- Carries the pivot of a rain flap beside an exhaust pipe and stops the flap when it is 60° open.
- Datum: the pivot's centre; "up" is along the pipe, "out" is away from it.
- It is fixed to a band round the pipe. The band's surface is 21.6 mm inward, from 16 mm below to 10 mm above the pivot.
- Pivot: an M6 bolt through a bush with a 14 mm flange.
- Shut, the flap's flat arm passes over the ear, its underside 10.5 mm up, and runs 15 mm outward past the pivot. It must swing freely until the stop.
- A 50 N push on the flap, 48 mm from the pivot, goes into the stop, along with repeated light blows.
- Room: 32 mm outward. Rain and exhaust heat.
- 3,000 a year.

A flat plate can be bracket, bearing and stop at once, so I laser cut it from 2 mm stainless 430, then tumble it, weld it to the band and polish it. Its straight root is 25.5 mm long, nearly the full height of the band.

Round the pivot, the edge follows a 9.5 mm radius and so clears the arm's underside by 1 mm. After 60° it turns into an 8 mm flat, 10.5 mm from the pivot and running from 6 to 14 mm along the arm. The arm lands flat on it. The push makes 50 × 48 = 2,400 Nmm, or about 240 N at the land's middle, spread over its length.

The pivot hole is 6.2 mm, close on the bolt, because any shift of the pivot changes the stop angle. The outer lower corner is rounded by 1 mm.

The model, in OpenSCAD:

```openscad
// Hinge ear.

$fn = 96;

T = 1.5;  // the usual sheet and tube wall
PIPE_R = 25;
BAND_W = 26;
BAND_BACK = 0.5;  // set back, so that the lid lies on the pipe
PIVOT_Y = 48;  // the pivot, from the pipe's axis
LID_X = 10.5;  // and from the lid's underside; forward of the band's middle, for balance
HINGE_T = 2;
SWING_PLAY = 1;
PIVOT_HOLE = 6.2;  // close on the bolt, since the pivot's place sets the stop
BUSH_FLANGE = 2;
JOURNAL_L = 3;
FLAP_T = 2.5;
FLAP_STOP = 60;
STOP_LAND = [6, 14];  // the tail lands flat on the ear, from and to so far past the pivot
EAR_TOP = (FLAP_T - JOURNAL_L) / 2 - BUSH_FLANGE;

// Points of an arc about c, from angle a to angle b.
function arc(c, r, a, b) =
    let (n = ceil($fn * abs(b - a) / 360))
    [for (i = [0 : n]) let (t = a + (b - a) * i / n) c + r * [cos(t), sin(t)]];

// About the pivot, with X up along the pipe and Y out: a round that the flap swings clear of, then the land that stops its tail.
module hinge_ear_plate() {
    front = LID_X - SWING_PLAY;
    rear = LID_X - BAND_BACK - BAND_W;
    root = sqrt(pow(PIPE_R + T, 2) - pow(EAR_TOP, 2)) - PIVOT_Y;
    land = [
        for (along = STOP_LAND)
            [LID_X * cos(FLAP_STOP) - along * sin(FLAP_STOP),
             LID_X * sin(FLAP_STOP) + along * cos(FLAP_STOP)]
    ];
    fillet_r = HINGE_T / 2;

    linear_extrude(HINGE_T)
        difference() {
            polygon(concat(
                arc([0, 0], front, 0, FLAP_STOP),
                land,
                arc([rear + fillet_r, land[1][1] - fillet_r], fillet_r, 90, 180),
                [[rear, root], [front, root]]
            ));
            circle(d = PIVOT_HOLE);
        }
}

hinge_ear_plate();
```
